A small camera quadcopter needs a cover over its deck, which is egg-shaped, about 140 mm long and 81 mm wide. Take the deck as z = 0, with its nose at y = -71 and its tail at y = 68; ahead of y = -52 the joint dips by 8 degrees. Under the cover lies a receiver 22 mm square and 8 mm high, centred at y = -37, and warm air rises from windows in the deck. The deck has four sockets 3 mm deep, 4.4 mm across at their floors and wider above, at (±20, -53) and (±27, 54); 2 mm tapping screws reach 4.5 mm above those floors. Nothing may stand higher than 45 mm. It carries no flight load, but it is the face of the product, and 50,000 are needed a year.

Looks and low mass lead here, so it is an ABS moulding with a 1.1 mm wall. The egg is turned about an axis 28 mm below the deck. Everything above the rim therefore leans inward, and the part leaves its mould without slides. The edge gate is under the tip of the nose, where it shows least, and is trimmed flush, because the rim lies on the deck there.

The rim stands nowhere more than 1 mm past the deck. That is less than the wall, so it closes on the deck all round. An egg 2.5 mm longer at the nose and 1.5 mm longer at the tail would stand about 3 and 2.4 mm past it, and slits of up to about 1.7 and 1.2 mm would stay open under the rim.

Four 4.2 mm bosses reach 3 mm below the rim into the deck's sockets, which locate the cover. Their blind pilots are 5.4 mm deep in front and 7 mm behind, so the screws don't bottom.

The rear panel is sunk by 0.9 mm, and the inside follows it to keep the wall even. A groove 0.3 mm deep outlines the front panel. The small fin on top ends 27.5 mm above the deck. Two slots 1.8 mm wide let the warm air out.

Two places are cored against sink marks. The fin is hollow from y = -7 to y = 18, with 1.4 mm sides under a solid ridge 2.8 mm high; hollow only from y = 4 to y = 10, it would be nearly 4 mm thick before and behind. The skin is higher over the rear bosses, which with pilots of 5.4 mm would be solid for about 3 mm under it; hence their 7 mm.

The part in CadQuery (millimetres):

```python
"""Canopy. Heights count from the floor on which the aircraft stands, so the deck is at z = 122.5."""

import math
import cadquery as cq

DECK = 122.5
DRAFT = 0.6
PILOT_D = 1.6
BOSS_D = 4.2
BROW_Y, BROW_SLOPE = -52, 8  # ahead of here the canopy's rim dips toward the nose
CANOPY_SCREWS = [(20, -53), (27, 54)]
DOME_AXIS = 94.5
DOME = [(-74.5, 19), (-70.5, 26.5), (-61, 34.8), (-40, 42.9), (-12, 48.2), (15, 49.7), (40, 48), (58, 42), (66.5, 32), (70.5, 20)]  # at both ends the rim stands past the deck by less than the wall
DOME_WALL, GROOVE, GROOVE_W, PANEL_DEPTH = 1.1, 0.3, 1.2, 0.9
SHIELD = [(4, 1), (13, -19), (19, -38), (16, -49), (9, -58.5), (0, -62)]
BACK_PANEL = [(8.5, 3), (21.5, -32), (24.5, -10), (25, 15), (22, 45), (14, 60)]
DOME_SLOT = ((12.5, -3), (22, 6))
CREST_WALL = 1.4
CREST_ROWS = [(-14, 1.3, 0.9, 141.8), (-10, 1.8, 0.92, 143.6), (4, 3.6, 1, 150), (10, 4, 1, 149.5), (19, 3.7, 1, 144.6), (23, 3.6, 1, 142.4)]  # y, half widths of base and ridge, height; hollow between the second row and the last but one
CANOPY_FOOT, CANOPY_PILOTS = 119.5, (5.4, 7)  # its bosses stand in sockets of the deck; depths of the front and rear pilots


def tan(degrees):
    return math.tan(math.radians(degrees))


def both(points):
    """Each point, left and right of the centre line."""
    return [(side * x, y) for x, y in points for side in (1, -1)]


def peg(points, d, z0, z1, draft=DRAFT):
    """Round bosses or core pins, d across at z0, that narrow toward z1."""
    h = z1 - z0
    cone = cq.Solid.makeCone(d / 2, d / 2 - h * tan(draft), h, cq.Vector(0, 0, z0), cq.Vector(0, 0, 1))
    return cq.Workplane("XY").pushPoints(points).eachpoint(lambda loc: cone.moved(loc))


def pilot(points, mouth, end):
    """The blind holes of tapping screws."""
    return peg(points, PILOT_D + (end - mouth) * tan(DRAFT), mouth, end)


def mirrored(half):
    return half + [(-x, y) for x, y in half[::-1] if x]


def grown(outline, by):
    """A closed outline with each side moved outward."""
    corners = [cq.Vector(x, y, 0) for x, y in outline]
    pairs = list(zip(corners, corners[1:] + corners[:1]))
    turn = math.copysign(1, sum(a.cross(b).z for a, b in pairs))
    normals = [(b - a).cross(cq.Vector(0, 0, turn)).normalized() for a, b in pairs]
    return [(corner + (m + n) * (by / (1 + m.dot(n)))).toTuple()[:2] for corner, m, n in zip(corners, normals[-1:] + normals, normals)]


def under_rim():
    """All that lies below the canopy's rim."""
    side = [(100, 0), (100, DECK), (BROW_Y, DECK), (-100, DECK - (100 + BROW_Y) * tan(BROW_SLOPE)), (-100, 0)]
    return cq.Workplane("YZ", origin=(-80, 0, 0)).polyline(side).close().extrude(160)


def dome(inset=0):
    """The canopy's egg, with its seam underneath."""
    points = []
    for k, (y, r) in enumerate(DOME):
        before, after = DOME[max(k - 1, 0)], DOME[min(k + 1, len(DOME) - 1)]
        along = cq.Vector(after[0] - before[0], before[1] - after[1], 0).normalized()
        points.append((y - along.y * inset, along.x * inset - r))
    return (
        cq.Workplane("YZ", origin=(0, 0, DOME_AXIS))
        .spline(points)
        .lineTo(points[-1][0], 0)
        .lineTo(points[0][0], 0)
        .close()
        .revolve(360, (0, 0, 0), (1, 0, 0))
    )


def panel_tool(half, grow=0):
    """A panel of the canopy in plan: it runs from the crest to two corners, and is round beyond them."""
    points = grown(mirrored(half), grow)
    panel = cq.Workplane("XY", origin=(0, 0, DECK + 2))
    if half is SHIELD:
        panel = (
            panel.moveTo(*points[0])
            .threePointArc(points[1], points[2])
            .spline(points[3:-2], includeCurrent=True)
            .threePointArc(points[-2], points[-1])
        )
    else:
        panel = panel.spline(points[1:-1]).lineTo(*points[-1]).lineTo(*points[0])
    return panel.close().extrude(30)


def crest(inset=0):
    rings = [
        cq.Wire.makePolygon(
            [
                cq.Vector(-base + inset, y, 139),
                cq.Vector(base - inset, y, 139),
                cq.Vector(ridge - inset / 2, y, z - 2 * inset),
                cq.Vector(inset / 2 - ridge, y, z - 2 * inset),
            ],
            close=True,
        )
        for y, base, ridge, z in CREST_ROWS[bool(inset):len(CREST_ROWS) - bool(inset)]
    ]
    return cq.Workplane(obj=cq.Solid.makeLoft(rings, True))


def dome_slots():
    (x0, y0), (x1, y1) = DOME_SLOT
    return (
        cq.Workplane("XY", origin=(0, 0, DECK + 8))
        .box(math.hypot(x1 - x0, y1 - y0), 1.8, 150 - (DECK + 8), centered=(False, True, False))
        .edges("|Z")
        .fillet(0.7)
        .rotate((0, 0, 0), (0, 0, 1), math.degrees(math.atan2(y1 - y0, x1 - x0)))
        .translate((x0, y0, 0))
        .mirror("YZ", union=True)
    )


room = (
    dome(DOME_WALL)
    .cut(panel_tool(BACK_PANEL, 1.2).cut(dome(DOME_WALL + PANEL_DEPTH)))
    .union(crest(CREST_WALL))
    .cut(peg(both(CANOPY_SCREWS), BOSS_D, CANOPY_FOOT, 145, -DRAFT))
)
canopy = (
    dome()
    .cut(under_rim())
    .cut(panel_tool(BACK_PANEL).cut(dome(PANEL_DEPTH)))
    .cut(panel_tool(SHIELD, GROOVE_W).cut(panel_tool(SHIELD)).cut(dome(GROOVE)))
    .union(crest())
    .cut(room)
    .cut(dome_slots())
    .union(peg(both(CANOPY_SCREWS), BOSS_D, CANOPY_FOOT, DECK + 0.5, -DRAFT))
)
for screw, depth in zip(CANOPY_SCREWS, CANOPY_PILOTS):
    canopy = canopy.cut(pilot(both([screw]), CANOPY_FOOT, CANOPY_FOOT + depth))

result = canopy
```
